Each AC input of a bridge rectifier needs a flat conductor on the ceramic tile that joins its terminal to two diodes. Datum: tile centre, right-hand side described.

- Chip, 7 x 7 mm, cathode down, centred at (5, 8): 35 A RMS, 26 W.
- Foot of a clip from another chip, 5 mm in x by 3 mm in y, centred at (15, 8): 35 A RMS.
- Terminal foot: x 11.5 to 18.5, y 12.2 to 15.5; 50 A RMS.
- The left-hand side has the same lands mirrored about x = 0. One part should serve both sides.
- Plus copper ends at y = 2.5.
- Keep 1.5 mm between all copper, and 1.5 mm bare at the edge of the 41 x 35 mm tile.
- Other copper on the tile is 0.3 mm thick.
- 200,000 a year, two for each module.

A rectangle is the same when mirrored, so one blank serves both inputs and needs one tool. It measures 18.25 x 12 mm and fills the space from x = 0.75 to 19 and y = 4 to 16. That leaves 1.5 mm to its twin, to the plus copper and to the tile's edge.

All three lands fall inside it. The chip has at least 0.5 mm of copper beyond each side, which gives its solder room.

The full 12 mm width gives a section of 3.6 mm² in 0.3 mm copper, the same foil as the other tracks. Heat spreads sideways in it before entering the ceramic. The piece is blanked with 0.5 mm corner radii and bonded directly to the tile.

The part in build123d (millimetres):

```python
"""AC track."""

from build123d import *

ceramic_l = 41
ceramic_w = 35
foil_t, foil_r, margin, gap = 0.3, 0.5, 1.5, 1.5
band_w = 5
foil_x, foil_y = ceramic_l / 2 - margin, ceramic_w / 2 - margin
g, band = gap / 2, band_w / 2
ac_track = [(g, band + gap), (foil_x, band + gap), (foil_x, foil_y), (g, foil_y)]
outline = ac_track

with BuildPart() as copper:
    with BuildSketch() as plan:
        Polygon(*outline, align=None)
        fillet(plan.vertices(), foil_r)
    extrude(amount=foil_t)

result = copper.part
```
